Background: a patrol robot has a pressure-sensitive rubber edge across its nose. The edge clips into a thin aluminium carrier, which needs a straight, stiff back.

Requirements, measured from the middle of the part and seen from the front:

- Back the carrier over its full 556 mm length and 35 mm width.
- Stand on four posts with M8 threads, 13 mm across flats, at 45 and 125 mm to each side.
- The same M8 screws hold carrier and part together. They are 30 mm long, and the carrier takes 2 mm.
- Pass the edge's lead, which has an M8 plug, 85 mm to the right.
- Bear 1,240 N spread along the length when the wheels press the robot against a wall, or 150 N from a person at one end.
- Outdoors, close to the ground.
- One per robot, 100 robots a year.

With both neighbours flat, a plain bar is enough. Standard 35 × 15 mm flat in 6063-T6 matches the carrier's width, so the work is one saw length of 556 mm and five drilled holes. Powder coating protects it from road salt.

The ends overhang the outer posts by 153 mm. A wall gives 2.23 N/mm × 153² / 2 = 26 N m there; a person's push at the tip gives 23 N m. At the 9 mm screw hole 26 × 15 mm of section remains, so the stress is 27 MPa. The reserve is for knocks on one end, which have no set figure.

Carrier and bar take 17 mm of the screw and leave 13 mm in the post. The lead's hole is 12 mm, so that the M8 plug passes with its lead attached.

CAD program (CadQuery, mm):

```python
"""Bumper rail."""

import cadquery as cq

CLEAR = {3: 3.4, 4: 4.5, 5: 5.5, 6: 6.6, 8: 9, 10: 10.5}
BUMPER_L = 556
RAIL = (35, 15)
BUMPER_BOLTS = (-125, -45, 45, 125)
BUMPER_LEAD = -85

# Four screws, and the switch edge's lead with its M8 plug.
result = (
    cq.Workplane("XY")
    .box(BUMPER_L, *RAIL)
    .faces(">Z")
    .workplane(origin=(0, 0, 0))
    .pushPoints([(x, 0) for x in BUMPER_BOLTS])
    .hole(CLEAR[8])
    .faces(">Z")
    .workplane(origin=(0, 0, 0))
    .pushPoints([(-BUMPER_LEAD, 0)])
    .hole(12)
)
```
